- Fixed axle for the film rollers of a pallet wrapping robot. It also ties the carriage's floor to its roof.
- Floor and roof: steel plates 6 mm thick, with faces 540 apart. The floor's face is the datum.
- Two of the three axles carry a free-running idler. Its ball bearings, 10 mm bore and 5 wide, sit within 2 mm of each plate and are already pressed into the idler when the axle goes in.
- The third carries a rocking tube on plain bores of 10.2 mm, 18 long, at each end.
- Worst load: 300 N across one end, centred 10 mm from the plate.
- The roof comes off for service. Dry indoor air.
- 900 a year.

All the load enters close to the plates, so the long middle hardly works, and the bearings' bore may set the diameter. S235 bright bar is sawn to 540 mm.

The axle has to slide through two bearings over half a metre apart, so it is ground to 9.96 mm along its whole length. Retaining compound then fixes the inner rings.

Each end is tapped M6, 14 mm deep. A 16 mm screw through a 6 mm plate engages 10. The screws pull the plates onto the axle's ends, so it serves as a spacer, and the roof lifts off when the upper ones are out.

The tapped end is the weakest section: 300 N x 10 mm over 84 mm³ is 36 MPa. Zinc plating keeps off rust. One piece serves all three places.

The part in OpenSCAD (millimetres):

```openscad
// Long axle.

$fn = 96;

PITCH = 1;  // M6
CORE = 5;   // M6 tap drill
BASE_Z = 25;
FLOOR_T = 6;
TOP_Z = 571;
FLOOR_Z = BASE_Z + FLOOR_T;
AXLE_GROUND = 9.96;
LONG_AXLE = TOP_Z - FLOOR_Z;
eps = 0.01;

// A blind thread, with the tap drill's run-out and point under it.
module tapped(d, depth) {
    core = CORE / 2;
    drilled = depth + 3 * PITCH;
    rotate_extrude()
        polygon([
            [0, -eps], [d / 2, -eps], [d / 2, depth], [core, depth],
            [core, drilled], [0, drilled + 0.6 * core]
        ]);
}

difference() {
    cylinder(d = AXLE_GROUND, h = LONG_AXLE);
    tapped(6, 14);
    translate([0, 0, LONG_AXLE])
        mirror([0, 0, 1])
            tapped(6, 14);
}
```
